Filtered air in a robot vacuum runs forward through a flat duct, then down into the blower. The duct is an ABS channel, open below; you're designing its floor. Origin: the blower's axis, x right, y forward, z from the robot's floor level.

The channel's walls are 1.5 mm thick and end at z 45. Outside they are 51 mm apart, with a half-round front end about the axis; the rear end is open, at y -108. The blower's inlet is 26 mm across, its top at z 40.5, with a foam ring on it, 27 to 34 mm in diameter and 3 mm thick.

Bosses with their tops at z 43.5 stand at (0, 33.5) and (-30.5, -99), for 2.6 mm screws, and at (12.5, -33.8), as a support. Above that last one a strut in the channel brings down up to 100 N when someone leans on the robot. Behind y -30, other parts lie below, up to z 43. The joint to the channel must be airtight; 50,000 a year.

The floor has to join the channel without leaks, so it is the same ABS and is welded on. Moulding gives it the tongue, ridge and collar that a cut sheet wouldn't have.

Only z 43.5 to 45 is free between the bosses and the channel's walls, which fixes the plate at 1.5 mm. It follows the channel's outline, with two 7 mm wide ears that reach out to the screws.

A tongue, 1 mm wide and 1 mm high, runs 0.1 mm inside the channel's walls and centres the two for welding. If the walls' flat feet met a flat plate, an ultrasonic weld would close only in patches, and the joint could leak. So a pointed ridge, 0.4 mm high and 0.8 mm wide at its foot, runs under the middle of the wall along both sides and round the front, and melts into the joint. The tongue stands 0.6 mm higher than the ridge, so it centres the channel before the weld starts.

Round the inlet a 36 mm collar hangs down 1 mm, to z 42.5. It squeezes the 3 mm foam ring to 2 mm, and its 25 mm hole leads into the blower.

The strut's 100 N goes straight through the plate into the boss below. It hardly bends there, so the plate needs no rib.

CAD program (FreeCAD, mm):

```python
"""Duct floor. The origin is the robot's middle, so the blower's axis stands at FAN, (-43.5, 47); heights are as in the brief."""

import math

import FreeCAD as App
import Part
from FreeCAD import Vector

CLEAR = {2: 2.2, 2.2: 2.5, 2.5: 2.8, 2.6: 2.9, 2.9: 3.3}
HOUSING_REAR = -61.05
FAN = (-43.5, 47)
FAN_Z = (13.5, 40.5)
FAN_EYE = 26
DUCT_W = 51
DUCT_Z = 43.5
DUCT_WALL = 1.5
DUCT_SCREWS = [(-43.5, 80.5), (-74, -52)]
SEAL_T = 3


def disc(d, at, z0, z1):
    return Part.makeCylinder(d / 2, z1 - z0, Vector(at[0], at[1], z0))


def stadium(a, b, width):
    a, b = Vector(a[0], a[1], 0), Vector(b[0], b[1], 0)
    along = (b - a).normalize() * (width / 2)
    side = Vector(-along.y, along.x, 0)
    return Part.Face(Part.Wire([
        Part.LineSegment(a + side, b + side).toShape(),
        Part.Arc(b + side, b + along, b - side).toShape(),
        Part.LineSegment(b - side, a - side).toShape(),
        Part.Arc(a - side, a - along, a + side).toShape(),
    ]))


def prism(outline, z0, z1):
    """An outline extruded from z0 to z1."""
    return outline.translated(Vector(0, 0, z0)).extrude(Vector(0, 0, z1 - z0))


def duct_outline(more=0, rear=HOUSING_REAR):
    x, y = FAN
    r = DUCT_W / 2 + more
    rear_left, rear_right = Vector(x - r, rear, 0), Vector(x + r, rear, 0)
    left, right = Vector(x - r, y, 0), Vector(x + r, y, 0)
    return Part.Face(Part.Wire([
        Part.LineSegment(rear_left, rear_right).toShape(),
        Part.LineSegment(rear_right, right).toShape(),
        Part.Arc(right, Vector(x, y + r, 0), left).toShape(),
        Part.LineSegment(left, rear_left).toShape(),
    ]))


def duct_ridge(z0, height, draft):
    """A ridge along the middle of the duct's wall, narrowing upward by the draft on its sides and ends."""
    x, y = FAN
    z1 = z0 + height
    lean = height * math.tan(math.radians(draft))
    outer = x + DUCT_W / 2 + 0.4 - DUCT_WALL / 2
    inner = x + DUCT_W / 2 - 0.4 - DUCT_WALL / 2
    section = Part.Face(Part.makePolygon([
        Vector(inner, y, z0),
        Vector(outer, y, z0),
        Vector(outer - lean, y, z1),
        Vector(inner + lean, y, z1),
        Vector(inner, y, z0),
    ]))
    arch = section.revolve(Vector(x, y, 0), Vector(0, 0, 1), 180)
    leg = section.extrude(Vector(0, HOUSING_REAR - 1 - y, 0))
    other_leg = leg.mirror(Vector(x, y, 0), Vector(1, 0, 0))

    # sloping rear ends
    slope = lean / height
    end = Part.Face(Part.makePolygon([
        Vector(-100, HOUSING_REAR - 5, z0 - 1),
        Vector(-100, HOUSING_REAR - slope, z0 - 1),
        Vector(-100, HOUSING_REAR + lean + slope, z1 + 1),
        Vector(-100, HOUSING_REAR - 5, z1 + 1),
        Vector(-100, HOUSING_REAR - 5, z0 - 1),
    ])).extrude(Vector(100, 0, 0))
    return arch.multiFuse([leg, other_leg]).cut(end).removeSplitter()


top = DUCT_Z + DUCT_WALL

plate = prism(duct_outline(), DUCT_Z, top)
ears = [prism(stadium(at, (FAN[0], min(at[1], FAN[1])), 7), DUCT_Z, top) for at in DUCT_SCREWS]
tongue = prism(duct_outline(-DUCT_WALL - 0.1, HOUSING_REAR + 2), top, top + 1)
tongue = tongue.cut(prism(duct_outline(-DUCT_WALL - 1.1), top - 1, top + 2))
ridge = duct_ridge(top, 0.4, 43)  # melts into the feet of the channel's walls
seat = disc(FAN_EYE + 10, FAN, FAN_Z[1] + SEAL_T * 2 / 3, DUCT_Z)  # bears on the blower's seal

floor = plate.multiFuse(ears + [tongue, ridge, seat]).removeSplitter()
floor = floor.cut(disc(FAN_EYE - 1, FAN, FAN_Z[1], top + 1))
for at in DUCT_SCREWS:
    floor = floor.cut(disc(CLEAR[2.6], at, DUCT_Z - 1, top + 1))

result = floor.removeSplitter()
Part.show(result)
```
